- Purpose: take the clamp force of an M3 screw past a nylon part, which would creep under it and let the screw go slack.
- The nylon web is 4 mm thick, with a 5.42 mm hole. It lies against a hard plate on one side: for four sleeves in six this is aluminium with a 3.2 mm hole, for the other two phenolic laminate with a 4.2 mm hole.
- Sleeve and screw are put in from the other side, where the tightest place is a round pocket of 8.4 mm diameter.
- The screw has a button head of 5.7 mm diameter and pulls with about 1.5 kN.
- The nylon itself must be held against the plate too.
- Vibration from drone motors; dry outdoor use.
- 600 a year.

The screw needs a metal path from its head to the plate, and the nylon needs something to hold it there. A flanged sleeve gives both.

The shank is 4 mm long, the same as the web, so its end reaches the plate as the flange meets the nylon. At 6.5 mm diameter it needs the nylon's hole opened from 5.42 mm to 6.42 mm, which is asked of the designer of the nylon parts. It is then 0.08 mm larger than the hole and stays in when the screw is out. The flange is 8 mm across, which fits the 8.4 mm pocket and overlaps the nylon by 0.75 mm all round. It is 1.5 mm thick.

The bore is 3.2 mm for a free M3. On the aluminium, the smallest bearing area is the flange's face under the screw's head, 17.5 mm². There 1.5 kN gives 86 MPa, under a third of the yield of 6061-T6.

The laminate sets the shank's diameter. Its 4.2 mm hole would leave only 6.6 mm² under the end of a 5.5 mm shank, inside the 0.2 mm chamfer, and 1.5 kN would give 228 MPa. Phenolic laminate crushes at about 250 MPa and creeps below that, so such a sleeve would sink in and let the screw go slack. The 6.5 mm shank bears on 15.4 mm², which gives 98 MPa.

It is turned from bar in one chucking, as all its diameters share one axis.

CAD program (CadQuery, mm):

```python
"""Clamp sleeve."""

import cadquery as cq

M3_HOLE = 3.2
POST_EDGE = 0.2
CLAMP_D, CLAMP_WEB, CLAMP_FLANGE_D, CLAMP_FLANGE_T = 6.5, 4, 8, 1.5  # flanged sleeves take the screws' clamp off the nylon
web = CLAMP_WEB

bush = (
    cq.Workplane("XY")
    .circle(CLAMP_FLANGE_D / 2)
    .extrude(CLAMP_FLANGE_T)
    .faces(">Z")
    .workplane()
    .circle(CLAMP_D / 2)
    .extrude(web)
    .faces("<Z or >Z")
    .edges()
    .chamfer(POST_EDGE)
    .faces(">Z")
    .workplane()
    .hole(M3_HOLE)
)

result = bush
```
